We need the body that carries a 3.5-inch drive in a server's guides. Datum: middle of the width, lower edge, rear face of the front bezel; y runs rearward, in mm.

- Drive: 101.6 × 147 × 26.1, connector end at y 153.5, base at z 0.3. Side holes at y 23.4 and 125, z 6.65, pitch within 0.2. Screws are 6-32 × 3/16, 100° flat heads, flush outside, entering 2.39 to 3.56.
- Guides: body 104.5 wide, 26.6 high, entered rear first.
- Bezel, with 0.1 foil between: 2 mm pegs at (x, z) −46.5, 13.3 and 37, 20.8; 2.5 mm screws at x −42 and 45.5, z 10 and 16.6.
- Air fields 20.8 × 21.6 at x −22.9, −0.5 and 21.9, mid-height.
- Behind the drive, stay above z 5.3 and within y 156.5.

It takes a 100 N pull at the front and carries earth current. Quantity: 200,000 a year.

Drive and guides leave 1.45 mm a side and 0.5 mm in height, so this is a U without a floor, bent from 1.2 mm galvanised steel. The inside width is 102.1 mm.

The sheet also suits the screws. A 7 mm countersink is 0.88 mm deep and leaves a 0.32 mm land, and the screw enters 3.3 mm on a centred drive. Sheet of 1.0 mm would leave a land of only 0.12 mm and could let the screw in 3.76 mm.

At this volume a progressive die pierces, sinks and bends it. The burr faces inwards, so the guides meet the rolled edge. Inside bend radius is 1.3 mm.

Both walls slope down 2.3 mm over 13 mm and then step lower, which leads them into the guides. The left wall ends in a 5 mm tab, 0.8 mm behind the drive and above the connector. The front plate has three air windows, four screw holes, and a round hole and a slot for the pegs, so that peg spacing can vary. The right wall also has two round holes, a short slot and an edge notch.

CAD program (FreeCAD, mm):

```python
"""Frame."""

import math

import FreeCAD as App
import Part
from FreeCAD import Vector

DRIVE_HOLE_END, DRIVE_HOLE_PITCH, DRIVE_HOLE_UP = 28.5, 101.6, 6.35
HEIGHT, INSIDE, SHEET, FRAME_R = 26.6, 102.1, 1.2, 1.3
MID = HEIGHT / 2
DRIVE_END, DRIVE_LIFT = 153.5, 0.3  # its connector end; its base above the edges that the tray slides on
DRIVE_HOLES = [DRIVE_END - DRIVE_HOLE_END - n * DRIVE_HOLE_PITCH for n in (0, 1)]
DRIVE_HOLE_Z = DRIVE_LIFT + DRIVE_HOLE_UP
DRIVE_HOLE_D, SINK_D, SINK_CONE = 4.9, 7, 100  # 6-32 UNC x 3/16 flat heads of 100 degrees lie flush, ASME B18.6.3
RAMP_L, RAMP_DROP, EDGE_R = 13, 2.3, 0.6
LEFT_STEP, RIGHT_STEP = (106.5, 18.1), (132.5, 19.8)  # where each wall drops, and to what height
RIGHT_END, END_R = 156, 1.5
TAB_Y, TAB_IN, TAB_UP = DRIVE_END + 0.8, 5, 5.8  # the left wall's tab, behind the drive and above its connector
TAB_RELIEF = TAB_Y - FRAME_R - SHEET
RIGHT_HOLES = [(63.5, 3.3, 3), (149.5, 17.2, 1.6)]  # y, height, diameter
RIGHT_CUT = (141.5, 3.3, 4, 3)  # y, height, length, width
NICK, NICK_R = (82, 2.4, 0.7), 0.6  # y, length and depth of the notch in the right wall's top edge
SCREWS = [(x, z) for x in (-42, 45.5) for z in (3.3, -3.3)]  # x, z from mid-height, as for the pegs; a driver passes the tab
SCREW_HOLE = 3
PEGS = [(-46.5, 0), (37, 7.5)]
PEG_HOLE = 2.1
PEG_SLOT = 2.7
AIR = 4.9
AIR_WEB = 0.4
AIR_RIB = 1.2
WINDOWS = [-22.9 + n * 22.4 for n in range(3)]
WINDOW_W, WINDOW_H = 4 * AIR + 3 * AIR_WEB, 4 * AIR + 2 * AIR_WEB + AIR_RIB
FOIL = 0.1

X, Y, Z = Vector(1, 0, 0), Vector(0, 1, 0), Vector(0, 0, 1)


def outline(along, up, corners):
    """A closed outline through corners of x, y and radius; the first corner is sharp."""
    points = [along * x + up * y for x, y, _ in corners]
    edges = []
    last = points[0]
    for i in range(1, len(corners)):
        corner, radius = points[i], corners[i][2]
        if not radius:
            edges.append(Part.LineSegment(last, corner).toShape())
            last = corner
            continue
        back = (points[i - 1] - corner).normalize()
        ahead = (points[(i + 1) % len(points)] - corner).normalize()
        half = back.getAngle(ahead) / 2
        start = corner + back * (radius / math.tan(half))
        middle = corner + (back + ahead).normalize() * (radius / math.sin(half) - radius)
        end = corner + ahead * (radius / math.tan(half))
        edges.append(Part.LineSegment(last, start).toShape())
        edges.append(Part.Arc(start, middle, end).toShape())
        last = end
    edges.append(Part.LineSegment(last, points[0]).toShape())
    return Part.Face(Part.Wire(edges))


def edges_along(shape, axis):
    """The straight edges of a shape that run along an axis."""
    return [e for e in shape.Edges if isinstance(e.Curve, Part.Line) and abs(e.Curve.Direction.dot(axis)) > 0.999]


def rounded_box(length, width, height, corner, axis, radius):
    """A box with its edges along an axis rounded."""
    box = Part.makeBox(length, width, height, corner)
    return box.makeFillet(radius, edges_along(box, axis))


def fixing_holes():
    """Holes for the screws and pegs in the front plate, about its mid-height; the second peg has a slot."""
    depth = 2 * SHEET
    holes = [Part.makeCylinder(SCREW_HOLE / 2, depth, Vector(x, 0, MID + z), Y) for x, z in SCREWS]
    x, z = PEGS[0]
    holes.append(Part.makeCylinder(PEG_HOLE / 2, depth, Vector(x, 0, MID + z), Y))

    x, z = PEGS[1]
    centre = Vector(x, 0, MID + z)
    side, r = X * ((PEG_SLOT - PEG_HOLE) / 2), Z * (PEG_HOLE / 2)
    tip = X * (PEG_SLOT / 2)
    slot = Part.Wire(
        [
            Part.LineSegment(centre - side - r, centre + side - r).toShape(),
            Part.Arc(centre + side - r, centre + tip, centre + side + r).toShape(),
            Part.LineSegment(centre + side + r, centre - side + r).toShape(),
            Part.Arc(centre - side + r, centre - tip, centre - side - r).toShape(),
        ]
    )
    holes.append(Part.Face(slot).extrude(Y * depth))
    return holes


def wall_edge(step, end):
    """The top edge of a wall from front to rear: y, height and corner radius."""
    y, low = step
    return [(y - RAMP_L, HEIGHT, 10), (y, HEIGHT - RAMP_DROP, EDGE_R), (y, low, EDGE_R), (end, low, END_R)]


inner, outer, tab = INSIDE / 2, INSIDE / 2 + SHEET, TAB_IN - INSIDE / 2
bend = FRAME_R + SHEET
frame = outline(
    X,
    Y,
    [
        (outer, RIGHT_END, 0),
        (outer, FOIL, bend),
        (-outer, FOIL, bend),
        (-outer, TAB_Y + SHEET, bend),
        (tab, TAB_Y + SHEET, 0),
        (tab, TAB_Y, 0),
        (-inner, TAB_Y, FRAME_R),
        (-inner, FOIL + SHEET, FRAME_R),
        (inner, FOIL + SHEET, FRAME_R),
        (inner, RIGHT_END, 0),
    ],
).extrude(Z * HEIGHT)

# outlines of the two walls
corners = [(0, 0, 0), (0, HEIGHT, 0), *wall_edge(RIGHT_STEP, RIGHT_END), (RIGHT_END, 0, EDGE_R)]
right = outline(Y, Z, corners).extrude(X * INSIDE)
for y, z, d in RIGHT_HOLES:
    right = right.cut(Part.makeCylinder(d / 2, INSIDE, Vector(0, y, z), X))
y, z, length, width = RIGHT_CUT
right = right.cut(rounded_box(INSIDE, length, width, Vector(0, y - length / 2, z - width / 2), X, EDGE_R))
y, length, depth = NICK
right = right.cut(rounded_box(INSIDE, length, 2 * depth, Vector(0, y - length / 2, HEIGHT - depth), X, NICK_R))

end = TAB_Y + 2 * SHEET
corners = [
    (0, 0, 0),
    (0, HEIGHT, 0),
    *wall_edge(LEFT_STEP, end)[:-1],
    (end, LEFT_STEP[1], 0),
    (end, TAB_UP, 0),
    (TAB_RELIEF, TAB_UP, EDGE_R),
    (TAB_RELIEF, 0, EDGE_R),
]
left = outline(Y, Z, corners).extrude(X * -INSIDE)

frame = frame.common(right.fuse(left)).removeSplitter()
tab_edges = [
    e for e in edges_along(frame, Y) if abs(e.CenterOfMass.x - tab) < 0.1 and TAB_Y < e.CenterOfMass.y < end
]
frame = frame.makeFillet(EDGE_R, tab_edges)

# the drive's side holes, SFF-8301
sink_depth = SINK_D / 2 / math.tan(math.radians(SINK_CONE / 2))
for way in (1, -1):
    for y in DRIVE_HOLES:
        origin, inward = Vector(way * outer, y, DRIVE_HOLE_Z), Vector(-way, 0, 0)
        frame = frame.cut(Part.makeCylinder(DRIVE_HOLE_D / 2, 2 * SHEET, origin, inward))
        frame = frame.cut(Part.makeCone(SINK_D / 2, 0, sink_depth, origin, inward))

# air windows and fixing holes in the front plate
windows = [
    rounded_box(WINDOW_W, 2 * SHEET, WINDOW_H, Vector(x - WINDOW_W / 2, 0, MID - WINDOW_H / 2), Y, EDGE_R)
    for x in WINDOWS
]
for opening in windows + fixing_holes():
    frame = frame.cut(opening)

result = frame.removeSplitter()
Part.show(result)
```
